Each lifting chain of a stacker runs over a pulley in a yoke, and the pulley needs its axle. A third, lightly loaded pulley uses the same one, so plan for 450 a year.

Measured from the pulley's middle along the axle:

- two double-row ball bearings of 20 mm bore, each 20.6 mm wide, stand either side of a 1.75 mm ring;
- 3 mm spacers follow on both sides;
- the yoke's plates, 12 mm thick with reamed 20 mm bores, begin 24.8 mm out;
- beyond the plates the fitted axle's ends have 18 mm of room on each side.

The chain pulls down with 15 kN at full load. The axle must slide in from one side once the pulley is in place, and come out again for service. It enters from the middle of the mast, where 236 mm is free between two yokes; the axle of one chain pulley first passes through the 20 mm bores of the third pulley's yoke, while that is empty. The bearings' inner rings may creep on it.

To slide in from either side the axle needs one diameter throughout: 19.98 mm, for 0.02 mm of play in bearings and plates. A head or shoulder is out, so a circlip at each end holds it. The 1.3 mm grooves start 0.3 mm outside the plates. With 82 mm of length, the pin stands 4.2 mm out of each plate.

Each bearing passes 7.5 kN at 11.2 mm from the middle, and each plate takes it up at 30.8 mm. The moment is 7.5 × 19.6 = 147 N m, about 190 MPa in the full section. The grooves lie outside the plates, where nothing bends.

C45 carries that, and it can be induction hardened between the grooves and then ground, so creeping rings do not wear it. One-millimetre chamfers lead it through the bores.

The model, in build123d:

```python
"""Pulley pin."""

from build123d import *

SIDES = (-1, 1)
PIN_D = 20
PIN_PLAY = 0.02
PIN_GROOVE = 19
PIN_SLOT = 1.3
PIN_FLOAT = 0.3
PIN_END = 4
YOKE_T = 12
YOKE_GAP = 49.6


def outline(*corners, mode=Mode.ADD):
    """A polygon in the open sketch."""
    turning = sum(a[0] * b[1] - a[1] * b[0] for a, b in zip(corners, corners[1:] + corners[:1]))
    Polygon(*(corners if turning > 0 else corners[::-1]), align=None, mode=mode)


def turned(*corners):
    """A half section through (radius, z), to revolve about z."""
    with BuildSketch(Plane.XZ) as section:
        outline(*corners)
    return section.sketch


def plain_pin(length):
    with BuildPart() as pin:
        Cylinder((PIN_D - PIN_PLAY) / 2, length)
        chamfer(pin.edges().filter_by(GeomType.CIRCLE), 1)
    return pin.part


YOKE_GRIP = YOKE_GAP + 2 * YOKE_T
grip = YOKE_GRIP

z, root = grip / 2 + PIN_FLOAT, PIN_GROOVE / 2
with BuildPart() as pin:
    add(plain_pin(round(grip + 2 * PIN_END)))
    for s in SIDES:
        revolve(turned((root, s * z), (PIN_D, s * z), (PIN_D, s * (z + PIN_SLOT)), (root, s * (z + PIN_SLOT))), Axis.Z, mode=Mode.SUBTRACT)

result = pin.part
```
